- Shares out oil at 160 bar to four solenoid valves in an underwater robot.
- Valves: ISO 4401-03 pattern in a row on top, each 46 mm wide, with M5 screws and a locating pin. P and T both lie 1.25 mm off the row's centre line, 10.4 mm either side of the valve's middle.
- Hoses: supply, return and two per valve, all G1/2. They leave sideways.
- A G1/4 pressure sensor stands on top, on the supply.
- Feet below have M6 threads 35 mm either side of the centre line, in two rows 96 mm apart.
- Height free between feet and valves: 90 mm.
- Flow: 13 L/min in all, up to 10 to one valve.
- Surroundings: clean oil.
- 60 a year.

At sixty a year a drilled block beats a casting. I mill it from 6061-T6 bar, 88.9 x 75 x 246 mm, with stations every 48 mm, so neighbouring valves stand 2 mm apart.

Two galleries run the whole length, one for pressure and one for return, and are plugged at both ends. They are drilled 19 mm, the tapping size for G1/2. Since P and T lie on one line, straight drillings would both land in the same gallery. I lean each by 15°, to opposite sides, and they meet galleries 16 mm either side of the middle, with 13 mm of metal between.

The galleries lie 53 mm down and leave 12.5 mm below; at 160 bar the hoop stress is about 23 MPa. The work ports enter from the sides at 22 mm depth, above the galleries. The thinnest wall, just under 3 mm, is between a work drilling and a slanted one.

Four counterbored M6 holes lie outside the galleries.

CAD program (build123d, mm):

```python
"""Manifold."""

import math
from build123d import *

PITCH = {4: 0.7, 5: 0.8, 6: 1, 8: 1.25, 10: 1.5, 12: 1.75, 16: 2}
CLEAR = {4: 4.5, 5: 5.5, 6: 6.6, 8: 9, 10: 11, 12: 13.5, 16: 17.5}
TAP_DRILL = {5: 4.2, 6: 5, 8: 6.8, 10: 8.5, 12: 10.2, 16: 14}
PIPE = {"G1/4": (13.157, 1.337, 11.8, 19, 6, 6), "G1/2": (20.955, 1.814, 19.05, 27, 10, 9), "G3/4": (26.441, 1.814, 24.5, 32, 19, 17)}
PORT_THREAD = 15
PORT_DRILL = 19
MANIFOLD_W = 88.9
MANIFOLD_H = 75
MANIFOLD_L = 246
STATION_PITCH, STATION_FIRST, STATIONS = 48, 33, ["lift", "auger", "left track", "right track"]
STATION_YS = [STATION_FIRST + k * STATION_PITCH for k in range(len(STATIONS))]
INLET_Y, GALLERY_X, GALLERY_DEPTH, WORK_DEPTH, SLANT = 218, 16, 53, 22, 15
CETOP_PORTS = {"P": (1.25, -10.4), "T": (1.25, 10.4), "A": (-7.55, 0), "B": (9.95, 0)}  # ISO 4401-03: seen onto the block, A, T, B and P follow clockwise
CETOP_PIN, CETOP_PIN_HOLE = (12.75, -16.25), (4, 5)  # its hole G for the valve's locating pin: diameter, depth
CETOP_SCREWS, CETOP_D = [(-20.25, -15.5), (20.25, -16.25), (20.25, 16.25), (-20.25, 15.5)], 7.5
MANIFOLD_SCREWS = [(s * 35, STATION_FIRST + k * STATION_PITCH) for k in (0.5, 2.5) for s in (-1, 1)]
MANIFOLD_CBORE = 7
CETOP_TAP = 10
DOWN = (Align.CENTER, Align.CENTER, Align.MAX)


def turned(*section):
    """A body of revolution about z from its half section: (radius, z), or (radius, z, chamfer)."""
    points = []
    for before, here, after in zip(section[-1:] + section[:-1], section, section[1:] + section[:1]):
        p = Vector(*here[:2])
        points += [p + (Vector(*q[:2]) - p).normalized() * here[2] for q in (before, after)] if len(here) > 2 else [p]
    with BuildPart() as piece:
        with BuildSketch(Plane.XZ):
            with BuildLine():
                Polyline(*points, close=True)
            make_face()
        revolve(axis=Axis.Z)
    return piece.part


def bore(d, depth):
    """What a drill with a 140 degree point takes out below z = 0."""
    return turned((0, 0), (d / 2, 0), (d / 2, -depth), (0, -depth - d / 2 * math.tan(math.radians(20))))


def tap_drill_depth(m, depth):
    return depth + 1.6 * PITCH[m]


def facing(origin, z_dir, x_dir=None):
    return Location(Plane(origin, x_dir, z_dir) if x_dir is not None else Plane(origin, z_dir=z_dir))


def manifold_holes():
    """Every hole of the valve manifold but the four counterbored ones for the feet: mouth, direction, drill, depth, and its thread (diameter, pitch, depth) if it has one."""
    port = lambda at, way, size: (at, way, PIPE[size][2], PORT_DRILL, (*PIPE[size][:2], PORT_THREAD))
    half, lean, holes = MANIFOLD_W / 2, math.radians(SLANT), []
    for s in (-1, 1):  # return gallery at -x, pressure gallery at +x
        for y, way in ((0, 1), (MANIFOLD_L, -1)):
            holes.append(((s * GALLERY_X, y, -GALLERY_DEPTH), (0, way, 0), PIPE["G1/2"][2], MANIFOLD_L / 2 + 1, (*PIPE["G1/2"][:2], PORT_THREAD + 2)))
        holes.append(port((s * half, INLET_Y, -GALLERY_DEPTH), (-s, 0, 0), "G1/2"))
        holes.append(((s * half, INLET_Y, -GALLERY_DEPTH), (-s, 0, 0), 11, half - GALLERY_X, None))
        for y in STATION_YS:
            (wx, _), (gx, gy) = CETOP_PORTS["B" if s > 0 else "A"], CETOP_PORTS["P" if s > 0 else "T"]
            holes += [port((s * half, y, -WORK_DEPTH), (-s, 0, 0), "G1/2"), ((s * half, y, -WORK_DEPTH), (-s, 0, 0), 8, half - abs(wx) + 1, None),
                      ((wx, y, 0), (0, 0, -1), CETOP_D, WORK_DEPTH, None), ((gx, y + gy, 0), (s * math.sin(lean), 0, -math.cos(lean)), CETOP_D, GALLERY_DEPTH + 2, None)]
    holes += [port((GALLERY_X, INLET_Y, 0), (0, 0, -1), "G1/4"), ((GALLERY_X, INLET_Y, 0), (0, 0, -1), CETOP_D, GALLERY_DEPTH - 5, None)]  # for the pressure sensor
    holes += [((CETOP_PIN[0], y + CETOP_PIN[1], 0), (0, 0, -1), *CETOP_PIN_HOLE, None) for y in STATION_YS]
    holes += [((x, y + dy, 0), (0, 0, -1), TAP_DRILL[5], tap_drill_depth(5, CETOP_TAP), (5, PITCH[5], CETOP_TAP)) for y in STATION_YS for x, dy in CETOP_SCREWS]
    return holes


cuts = []
for at, way, d, depth, thread in manifold_holes():
    mouth = facing(Vector(at) - Vector(way), -Vector(way))
    cuts += [mouth * bore(d, depth + 1)] + ([mouth * Cylinder(thread[0] / 2, thread[2] + 1, align=DOWN)] if thread else [])
with BuildPart() as block:
    Box(MANIFOLD_W, MANIFOLD_L, MANIFOLD_H, align=(Align.CENTER, Align.MIN, Align.MAX))
    with Locations(*MANIFOLD_SCREWS):
        CounterBoreHole(CLEAR[6] / 2, 5.5, MANIFOLD_CBORE)
    add(cuts, mode=Mode.SUBTRACT)

result = block.part
```
